The last gear of a small continuous-rotation servo also forms the output onto which users push their arms and wheels. Millimetres, z=0 at the gear's underside.

- Driven by a 7-tooth pinion, module 0.4, 20°, shift 0.55, tip Ø3.9, axis 6.0 away, z=−0.35 to 4.7; reduction 22:7.
- Below: a fixed steel shaft Ø1.3, whose tip, a face Ø1.1 at z=4.45, can take thrust. Nothing else below may.
- Above: a fixed Ø5.0 bore from z=4.85 to 6.27; the case ends at z=6.35.
- Arm: spline Ø4.8, 21 teeth, 3 high above the case; held by a 2 mm tapping screw.
- Turns endlessly both ways.
- 160 mN m in a stall; 12.8 N sideways at the tip; 50 N down when an arm is pushed on.
- Damp air, grease.
- 500,000 a year, tools without slides.

One acetal moulding carries wheel, journal and spline, so the 160 mN m crosses no joint. Teeth, journal and spline lie in one mould half and run true to each other.

The bore from below is round and blind, 1.35 mm wide, so the gear turns freely without end. Its end rests on the shaft's tip. Between it and the screw's 1.6 mm pilot hole is a web 0.9 mm thick. In shear round the tip it sees 50 / (π × 1.1 × 0.9) = 16 MPa.

The 22-tooth wheel is 4.7 mm thick and ends 0.15 mm below the fixed bore. Five holes from below, 1.4 mm across and 3.4 mm deep, core it out. They leave walls of about 0.9 to 1.0 mm towards the bore and the tooth roots, and a solid 1.3 mm web on top.

The journal is 4.88 mm across, for 0.12 mm of play. The spline's top edge is bevelled to start the arm.

The part in build123d (millimetres):

```python
"""Output gear. No stop nubs and a round, blind bore: it turns on and on, and doesn't turn the fixed shaft."""

from collections import namedtuple
from math import acos, cos, pi, radians, sin, tan
from build123d import *

BOTTOM_H, MIDDLE_H, COVER_H = 5.4, 11.0, 6.9
ROOF = 1.1
WELL = 0.8
DRAFT, BOTTOM_DRAFT, LIP_DRAFT = 0.5, 1.0, 8
EDGE = 0.3  # bevel on the spline's top edge
COVE, LEAD_IN = 0.25, 0.15  # radius of the inner corners and chamfer of the bores
DECK_Z = BOTTOM_H + MIDDLE_H
FLOOR_Z = DECK_Z - WELL
RUN_PLAY, JOURNAL_PLAY = 0.05, 0.12  # on the diameter: a gear on its steel axle, the output in its collar
TOWER_H = 4.0
COLLAR_H = 0.4  # the collar round the fixed bore, under the case's roof
TOWER_Z = DECK_Z + COVER_H + TOWER_H
COLLAR_Z = TOWER_Z - ROOF - COLLAR_H
GEAR_CENTRES = 6.0
Stage = namedtuple("Stage", "module pinion wheel angle shift pinion_d wheel_d centres")
STAGE_4 = Stage(0.4, 7, 22, 20, 0.55, 3.9, 9.66, GEAR_CENTRES)
BACKLASH, ROOT_ROOM = 0.03, 0.06  # on exact centres; the running play adds to both
A_FACE, B_FACE, C_FACE = 0.8, 1.1, 2.1
WHEEL_GAP, END_FLOAT, B_FLOAT = 0.2, 0.15, 0.1
A_Z = FLOOR_Z + WHEEL_GAP
B_Z = A_Z + A_FACE + END_FLOAT + WHEEL_GAP
C_Z = B_Z + B_FACE + B_FLOAT + END_FLOAT + WHEEL_GAP
OUTPUT_Z = C_Z + C_FACE + END_FLOAT + WHEEL_GAP
OUTPUT_FACE = COLLAR_Z - END_FLOAT - OUTPUT_Z
CORES, CORE_R, CORE_D, OUTPUT_WEB = 5, 2.3, 1.4, 1.3  # the output wheel is cored between spokes
GATE_R, GATE_PIT_D, GATE_PIT_DEPTH = 3.0, 1.2, 0.3  # under each wheel: the gate's stub stays below the face
SPLINE_D, SPLINE_H = 4.8, 3.0
SPLINE_TEETH, SPLINE_ROOT, SPLINE_LAND = 21, 4.4, 0.2
JOURNAL_BORE = 5.0
ARM_PILOT, ARM_PILOT_DEPTH = 1.6, 4.0
THRUST_WEB = 0.9  # under the pilot hole; it rests on the axle's tip
TIP_Z = TOWER_Z + SPLINE_H
THRUST_Z = TIP_Z - ARM_PILOT_DEPTH - THRUST_WEB
AXLE_D = 1.3
ON_BASE = (Align.CENTER, Align.CENTER, Align.MIN)
HANGING = (Align.CENTER, Align.CENTER, Align.MAX)


def lean(height, draft=DRAFT):
    """How far a drafted wall moves over its height."""
    return height * tan(radians(draft))


def polar(radius, angle):
    return radius * cos(angle), radius * sin(angle)


def involute(angle):
    return tan(angle) - angle


def toothed(stage, teeth, shift, tip, root):
    """Outline of an involute gear whose flanks run smoothly into full round roots; one tooth is centred on +x."""
    pressure = radians(stage.angle)
    base = stage.module * teeth / 2 * cos(pressure)
    thickness = pi / 2 + 2 * shift * tan(pressure) - BACKLASH / stage.module / 2

    def half(radius):
        return thickness / teeth + involute(pressure) - involute(acos(base / radius))

    def bottom(radius):
        """Of the round that touches both flanks of a gap at this radius."""
        across = pi / teeth - half(radius)
        slope = acos(base / radius) + across
        return radius * (cos(across) - sin(across) * (1 - sin(slope)) / cos(slope))

    foot = base
    while bottom(foot) < root:
        foot += stage.module / 200
    radii = [foot + (tip - foot) * (k / 5) ** 1.5 for k in range(6)]
    with BuildSketch(mode=Mode.PRIVATE) as outline:
        with BuildLine():
            for k in range(teeth):
                middle, gap, following = (2 * pi * (k + part) / teeth for part in (0, 0.5, 1))
                for side in (-1, 1):
                    Spline([polar(r, middle + side * half(r)) for r in radii])
                ThreePointArc(polar(tip, middle - half(tip)), polar(tip, middle), polar(tip, middle + half(tip)))
                ThreePointArc(polar(foot, middle + half(foot)), polar(root, gap), polar(foot, following - half(foot)))
        make_face()
    return outline.sketch


def wheel_outline(stage):
    """The wheel takes the shift that the centres leave for it."""
    teeth, pressure = stage.pinion + stage.wheel, radians(stage.angle)
    working = acos(stage.module * teeth / 2 * cos(pressure) / stage.centres)
    shift = (involute(working) - involute(pressure)) * teeth / (2 * tan(pressure)) - stage.shift
    return toothed(stage, stage.wheel, shift, stage.wheel_d / 2, stage.centres - stage.pinion_d / 2 - ROOT_ROOM)


def lead_in(diameter, at, up=True, size=LEAD_IN):
    """The cone that chamfers the mouth of a hole; up: the mouth opens upward."""
    plane = Plane(origin=at, z_dir=(0, 0, -1 if up else 1))
    return Solid.make_cone(diameter / 2 + size, diameter / 2 - size, 2 * size, plane)


def gate_pit():
    """The dimple under a wheel in which its gate tears off."""
    floor = GATE_PIT_D / 2 - lean(GATE_PIT_DEPTH, LIP_DRAFT)
    return Solid.make_cone(GATE_PIT_D / 2, floor, GATE_PIT_DEPTH, Plane(origin=(GATE_R, 0, 0)))


height, shoulder, cored = TIP_Z - OUTPUT_Z, TOWER_Z - OUTPUT_Z, OUTPUT_FACE - OUTPUT_WEB
step, land = 2 * pi / SPLINE_TEETH, SPLINE_LAND / SPLINE_D
tooth = (SPLINE_D, -land), (SPLINE_D, land), (SPLINE_ROOT, step / 2)
with BuildPart() as gear:
    extrude(wheel_outline(STAGE_4), amount=OUTPUT_FACE)
    Cylinder((JOURNAL_BORE - JOURNAL_PLAY) / 2, shoulder, align=ON_BASE)
    with BuildPart():
        with BuildSketch(Plane.XY.offset(shoulder)):
            Polygon(*[polar(d / 2, k * step + angle) for k in range(SPLINE_TEETH) for d, angle in tooth], align=None)
        extrude(amount=SPLINE_H)
        with Locations((0, 0, height)):  # lead-in for the arm
            Cone(SPLINE_D / 2 - EDGE + SPLINE_H, SPLINE_D / 2 - EDGE, SPLINE_H, align=HANGING, mode=Mode.INTERSECT)
    with BuildPart(mode=Mode.SUBTRACT) as cores:
        with PolarLocations(CORE_R, CORES, 180 / CORES):
            Cone(CORE_D / 2, CORE_D / 2 - lean(cored, BOTTOM_DRAFT), cored, align=ON_BASE)
        fillet(cores.edges().group_by(Axis.Z)[-1], COVE)
    add(gate_pit(), mode=Mode.SUBTRACT)
    Cylinder((AXLE_D + RUN_PLAY) / 2, THRUST_Z - OUTPUT_Z, align=ON_BASE, mode=Mode.SUBTRACT)
    with Locations((0, 0, height)):
        Cylinder(ARM_PILOT / 2, ARM_PILOT_DEPTH, align=HANGING, mode=Mode.SUBTRACT)
    add(lead_in(AXLE_D + RUN_PLAY, (0, 0, 0), up=False), mode=Mode.SUBTRACT)
    add(lead_in(ARM_PILOT, (0, 0, height)), mode=Mode.SUBTRACT)

result = gear.part
```
